Two rocker plates in a tilting mechanism must swing as one through about 83 degrees on a fixed 20 mm pin. This part ties them together and carries their bearings. From the middle plane, the rocker plates are 8 mm thick and lie from 17 to 25 mm on each side; they are welded on. The pin is held in two cheeks whose inner faces stand at 72 mm. A flanged bush goes in at each end: 23 mm outside, 20 mm long under a flange 30 mm across and 1.5 mm thick. The flanges run against the cheeks and need a little play. The actuator and links together load the pivot with up to 25 kN, shared equally. It works outdoors. One per machine, 150 a year.

Each bush passes on 12.5 kN some 39 mm outside its rocker plate, so the tube bends by about 0.49 kN m. With 35 mm outside and 20.5 inside, the section modulus is 3,710 mm³ and the stress 131 MPa, which S355 takes with room for the welds.

The tube is 139.5 mm long. With two flanges of 1.5 mm it fills 142.5 of the 144 mm between the cheeks and keeps 1.5 mm of play.

Both ends are bored to 23 mm for 22 mm, so a 20 mm bush seats on its flange and not on the bottom of the bore. That leaves a 6 mm wall round the bushes. Between them the 20.5 mm bore clears the pin and keeps the wall thick where bending is greatest.

It is turned from bar. The bush seats are bored to size after the rockers are welded on, because the heat shrinks and bends the tube.

The part in FreeCAD (millimetres):

```python
"""Rocker tube, along z from its end at z = 0; the middle plane between the rockers lies at z = 69.75."""

import FreeCAD as App
import Part
from FreeCAD import Vector

LEAD_IN = 0.5
BIG_PIN_BUSH = 23
NOSE_X = 72
ROCKER_TUBE, ROCKER_TUBE_BORE = [(35, 2 * NOSE_X - 4.5)], [(BIG_PIN_BUSH, 22), (20.5, 2 * NOSE_X - 48.5), (BIG_PIN_BUSH, 22)]


def contour(steps, inside=False, edge=LEAD_IN):
    """Points (r, z) of a stepped shaft or bore, from (diameter, length) pairs, with a lead-in on each proud edge."""
    points, z, out = [], 0, -1 if inside else 1
    for k, (d, run) in enumerate(steps):
        proud = [not 0 <= n < len(steps) or out * (d - steps[n][0]) > 2 * edge for n in (k - 1, k + 1)]
        points += [(d / 2 - out * edge, z), (d / 2, z + edge)] if proud[0] else [(d / 2, z)]
        z += run
        points += [(d / 2, z - edge), (d / 2 - out * edge, z)] if proud[1] else [(d / 2, z)]
    return points


def half_section(steps, bore):
    points = [Vector(r, 0, z) for r, z in contour(steps) + contour(bore, inside=True)[::-1]]
    return Part.Face(Part.makePolygon(points + points[:1]))


result = half_section(ROCKER_TUBE, ROCKER_TUBE_BORE).revolve(Vector(0, 0, 0), Vector(0, 0, 1), 360)
Part.show(result)
```
